Three bars in each battery pack keep pairs of batteries from jumping in transport, which makes 9,000 a year. Each bar rests on two 40 mm wide posts with M4 nuts 128 mm either side of its middle; the two batteries lie 6.7 mm below that seat, centred 69.5 mm either side, under stuck-on foam pads 80 mm long, 24 mm wide and 10 mm thick when free. A 3 g knock lifts each battery with 78 N, and an insulating film lies 11.4 mm above the seat, under which the bar must slide as the batteries are drawn out.

Each battery pushes up 58.5 mm inboard of a screw, so the bending moment is 78 × 58.5 = 4.6 N·m. A flat strip 30 by 1.5 mm would see about 400 MPa and yield. With 8 mm high legs it sees about 100 MPa.

The legs point up. The underside stays flat for the pads, with exactly 24 mm between the bend radii, and the screw heads sit below the leg tops. That leaves 3.4 mm under the film.

The material is galvanised steel, 270 mm long to cover the posts. At this number a small progressive die pays, which pierces, trims, forms and cuts off. The leg ends are rounded at 2 mm for the hands that lift the bar out.

The part in CadQuery (millimetres):

```python
"""Hold-down bar."""

import cadquery as cq

BAR_T = 1.5
M4_CLEAR = 4.5
TRAY_HALF = 135
BAR_W, BAR_H, BAR_R, BAR_SCREW_X = 30, 8, 2, 128  # the bars pass under the cover's free edge and its insulator


def channel(t, width, height, length):
    """Symmetric folded channel along X, open at the top."""
    inside = (
        cq.Workplane("XY", origin=(0, 0, t))
        .box(length, width - 2 * t, height - t, centered=(True, True, False))
        .edges("|X and <Z")
        .fillet(t)
    )
    return (
        cq.Workplane("XY")
        .box(length, width, height, centered=(True, True, False))
        .edges("|X and <Z")
        .fillet(2 * t)
        .cut(inside)
    )


bar = (
    channel(BAR_T, BAR_W, BAR_H, 2 * TRAY_HALF)
    .edges("|Y and >Z")
    .fillet(BAR_R)
    .faces("<Z")
    .workplane(origin=(0, 0, 0))
    .pushPoints([(-BAR_SCREW_X, 0), (BAR_SCREW_X, 0)])
    .hole(M4_CLEAR)
)

result = bar
```
